An aluminium beam, 80 mm deep, lies on top of a welded steel column and overhangs it to the left; this piece joins the two. Measured from midway between the posts, the 90 mm square posts stand at 367 mm on either side, and gussets below support the joint from 905 mm left to 542 mm right. Beam and posts are flush at the front. The beam has M8 threads in its underside at 875, 660, 450 and 240 mm left, at 0, and at 240 and 500 mm right, in two rows 18 and 62 mm behind the front. A moving load of 56 kg can stand 1365 mm left, and an end stop can push the beam lengthwise with 5 kN. The beam must lie straight, for it carries guide rails. 100 a year.

The beam needs a flat, long seat, but welding posts and gussets to a plate bends it. So the plate is laser cut from thicker S235 and welded in, and only then are its top, its edges and the bolt holes milled in the finished column. It ends 12 mm thick.

It is 90 mm wide, to cover the posts, and 1452 mm long. The left end follows the gusset to 905 mm, so the moving load hangs only 460 mm beyond support. The right end passes the other gusset by 5 mm, room for a weld.

Fourteen 9 mm holes take M8 screws from below. The end blow is 5000 / 14 = about 360 N a screw, which the clamped faces carry by friction. The 1 mm of room in each hole lets the beam be aligned before tightening.

The part in CadQuery (millimetres):

```python
"""Head plate. The origin lies midway between the posts, 40 behind the front, on the underside; x points right and y to the rear."""

import cadquery as cq

CLEARANCE = 9  # M8
POST = 90
POST_PLATE = 12  # finished thickness of this plate
HEAD_X = (-905, 547)
BEAM_DEPTH = 80
BEAM_BOLTS = [(x, y) for x in (-875, -660, -450, -240, 0, 240, 500) for y in (-22, 22)]

plate = (
    cq.Workplane("XY", origin=(HEAD_X[0], -BEAM_DEPTH / 2, 0))
    .box(HEAD_X[1] - HEAD_X[0], POST, POST_PLATE, centered=False)
    .faces(">Z")
    .workplane(origin=(0, 0, 0))
    .pushPoints(BEAM_BOLTS)
    .hole(CLEARANCE)
)

result = plate
```
